Each robot wrist has two short shafts that carry a mitre gear at one end and a spur gear at the other. Starting from the mitre end, the mitre (15 mm bore) takes 0 to 24 mm, a 6202 bearing (15 x 35 x 11) 24 to 35, a second one 62 to 73, and the spur gear (15 mm bore) 73 to 97, with a circlip behind it. The mitre pushes the shaft toward the spur gear with about 270 N, and only the second bearing's outer ring is backed against that push. Inner rings are 21.4 mm outside. Each gear has a key 5 mm wide and 22 long, 3 mm deep in the shaft. Peak torque is 20 Nm, reversing. That makes 800 shafts a year.

What settles the shape is the thrust, which enters at one bearing and must leave at the other. A collar between the bearings, 27 mm long, carries it from inner ring to inner ring. At 19 mm it gives each ring a 2 mm shoulder and stays inside the rings' 21.4 mm, clear of the cages.

Either side of the collar the shaft is 15.012 mm. That one ground size suits both the bearing and the gear, so each end is finished in a single pass, and everything goes on from its own end, about 0.012 mm tight: the bearings are pressed on and the gears warmed. The shaft stands 3 mm past the spur gear to hold the circlip's groove.

The key slots are milled on the same side. At 20 Nm a key bears 2,667 N on 2 x 17 mm, or 78 MPa, so the gears go on tight to stop them rocking as the torque reverses. No bearing rolls directly on the shaft, so 42CrMo4 does without case-hardening.

CAD program (CadQuery, mm):

```python
"""Cross shaft, along z. Its mitre end lies at z = 14, since z = 0 is the apex of the mitre gear; take off 14 for distances from that end."""

import cadquery as cq

SNUG = 0.012
KEYS = {15: (5, 5, 3, 22)}
CIRCLIPS = {15: (1, 14.3, 2.2)}  # DIN 471 by shaft: thickness, groove, width
BEARINGS = {"6202": (15, 35, 11)}
CHEEK_GEAR_WIDTH, CHEEK_GEAR_AT = 16, 95
CROSS_BEARINGS = (38, 76)
SMALL_MITRE = (18, 15, 14, CROSS_BEARINGS[0], 24, 2.5, 45.5)

start = SMALL_MITRE[2]
small_mitre_key = (SMALL_MITRE[2] + SMALL_MITRE[3]) / 2
cheek_end = CHEEK_GEAR_AT + CHEEK_GEAR_WIDTH
cross_outer = CROSS_BEARINGS[1] + BEARINGS["6202"][2]
cheek_key = (cross_outer + cheek_end) / 2


def turned(d, z0, z1, edge=0.5):
    """A cylinder along z with a lead-in at both ends."""
    return (
        cq.Workplane("XY", origin=(0, 0, z0))
        .circle(d / 2)
        .extrude(z1 - z0)
        .faces("<Z or >Z")
        .edges()
        .chamfer(edge)
    )


def clip_groove(d, face):
    """The groove of a DIN 471 circlip that bears on z = face."""
    thickness, floor, _ = CIRCLIPS[d]
    return (
        cq.Workplane("XY", origin=(0, 0, face))
        .circle(d)
        .circle(floor / 2)
        .extrude(thickness + 0.1)
    )


def key_slots(d, middles):
    """Slots for parallel keys, on the +x side of a shaft of diameter d."""
    width, height, depth, length = KEYS[d]
    return (
        cq.Workplane("YZ", origin=(d / 2 - depth, 0, 0))
        .pushPoints([(0, middle) for middle in middles])
        .slot2D(length, width, 90)
        .extrude(height)
    )


collar = turned(19, CROSS_BEARINGS[0] + BEARINGS["6202"][2], CROSS_BEARINGS[1])

result = (
    turned(15 + SNUG, start, cheek_end + 3)
    .union(collar)
    .cut(clip_groove(15, cheek_end))
    .cut(key_slots(15, [small_mitre_key, cheek_key]))
)
```
